Where a 36 kV line enters a cabinet through its roof, a 12 mm copper rod runs down the middle of a porcelain bushing and on into the case. We need the insulating body round that rod, 120 a year. Heights are from the roof's top. The porcelain's 33 mm bore runs from -21 to 390 and will be filled with resin round this part; below -21 it hangs free. A metal ferrule closes its lower end, with a spigot 19.9 mm across and 35 mm long that enters it. The ferrule's shoulder, which meets this part's end, must lie at least 320 mm below the steel sheet round the bushing, whose underside is at -6, but not lower than -345. In a short circuit the ferrule is pushed sideways with 300 N, 24 mm below this part's end.

The part is an insulator and a cantilever at once, which rules out porcelain for so slim a stem. A filament-wound glass-epoxy tube, 28 mm outside and 12.5 mm inside, does both and slides over the 12 mm rod.

The lower end is at -335, so the ferrule is 329 mm below the steel sheet. The free length plus 24 mm gives a lever of 338 mm to the porcelain: 300 × 338 = 101 N m. With a section modulus of 2070 mm³ the stress is 49 MPa, without any help from the rod.

The upper end is at 375, 15 mm below the end of the bore, so that resin can close over it. In the bore, 2.5 mm all round is left for resin.

The tube is sawn to 710 mm from wound stock. A second operation drills a 20 mm socket, 36 mm deep, for the spigot; its mouth is chamfered. The wall there is 4 mm, but the lever is only 60 mm, and the stress about 11 MPa.

A bare bore won't do. Where the rod passes the roof, the 0.25 mm of air round it would see about 12 kV/mm at the peak of 29 kV to earth, twice what so thin a gap bears, and the discharges would eat into the tube. After drilling, bore and socket therefore get a coat of conductive varnish, at most 0.03 mm thick so that the spigot still enters. It touches rod and ferrule, and so takes the voltage off the air. The tube's outside stays free of it.

CAD program (CadQuery, mm):

```python
"""Bushing core. z = 0 is its lower end, which lies 335 below the roof's top."""

import math
import cadquery as cq

EDGE = 0.5
DRILL_POINT = 118
CORE_TUBE_D = 28
CORE_END = -335
CORE_SOCKET_D = 20
FERRULE_SPIGOT_L = 35
CORE_BORE = 12.5
CORE_TOP = 375


def drilled(d, depth):
    """Corners of a drilled hole's floor at depth, from its wall to its point."""
    return [(d / 2, depth), (0, depth + d / 2 / math.tan(math.radians(DRILL_POINT / 2)))]


def ring(inside, outside, height):
    return cq.Workplane("XY").circle(outside / 2).circle(inside / 2).extrude(height)


socket = (
    cq.Workplane("XZ")
    .polyline([(0, 0), (CORE_SOCKET_D / 2 + EDGE, 0), (CORE_SOCKET_D / 2, EDGE), *drilled(CORE_SOCKET_D, FERRULE_SPIGOT_L + 1)])
    .close()
    .revolve(360, (0, 0, 0), (0, 1, 0))
)

# Bore and socket then get a conductive varnish, at most 0.03 thick; the outside stays free of it
result = ring(CORE_BORE, CORE_TUBE_D, CORE_TOP - CORE_END).cut(socket)
```
